One bolt holds a cylinder's tool plate on its piston rod, and at a hard stop the moving load pulls on it with about 2.3 kN. From above it sits in a pocket 20 mm wide and 4 deep, passes a 9 mm hole in a web 1.5 mm thick, and enters an M8 thread 13 mm deep in the rod directly below; tools lie flat over the pocket, so nothing may stand proud. It is tightened to 15 N m with an ordinary socket and must come undone for service; 1,000 a year.

A standard M8 hexagon head is 5.3 mm high and would stand out of the 4 mm pocket. This head is 3.5 mm high, which leaves 0.5 mm under the tool. It keeps the usual 13 mm hexagon, so a common socket fits and has room in the 20 mm pocket.

At 15 N m the bolt pulls about 15 / (0.2 x 0.008) = 9.4 kN, four times the load at a stop, so the joint stays closed. The weakest section is the 6.4 mm relief under the head, at 290 MPa. Quenched and tempered 42CrMo4 carries that.

The relief is 2 mm long and passes the web, so the thread can be cut cleanly and starts inside the rod. A 12 mm shank then gives about 9 mm of full thread and stays clear of the hole's end.

It is turned and threaded from bar, its hexagon milled, and zinc plated.

The model, in build123d:

```python
"""Plate bolt."""

from build123d import *

BOLT_D = 8
BOLT_L = 12
BOLT_AF, BOLT_DISH_D, BOLT_DISH_DEPTH = 13, 10, 0.3
BOLT_HEAD_H = 3.5  # low, to stay below the top of the plate's 4 mm pocket
BOLT_RELIEF_D, BOLT_RELIEF_W, BOLT_TIP_EDGE = 6.4, 2, 0.8
DOWN = (Align.CENTER, Align.CENTER, Align.MAX)


def rims(part, d, z):
    """The round edges of diameter d at height z."""
    return part.edges().filter_by(GeomType.CIRCLE).filter_by(lambda e: abs(2 * e.radius - d) < 1e-3 and abs(e.arc_center.Z - z) < 1e-3)


with BuildPart() as bolt:
    with BuildSketch():
        RegularPolygon(BOLT_AF / 2, 6, major_radius=False)
    extrude(amount=BOLT_HEAD_H)
    with Locations((0, 0, BOLT_HEAD_H)):
        Hole(BOLT_DISH_D / 2, BOLT_DISH_DEPTH)
    Cylinder(BOLT_RELIEF_D / 2, BOLT_L, align=DOWN)
    with Locations((0, 0, -BOLT_RELIEF_W)):
        Cylinder(BOLT_D / 2, BOLT_L - BOLT_RELIEF_W, align=DOWN)
    chamfer(rims(bolt, BOLT_D, -BOLT_L), BOLT_TIP_EDGE)

result = bolt.part
```
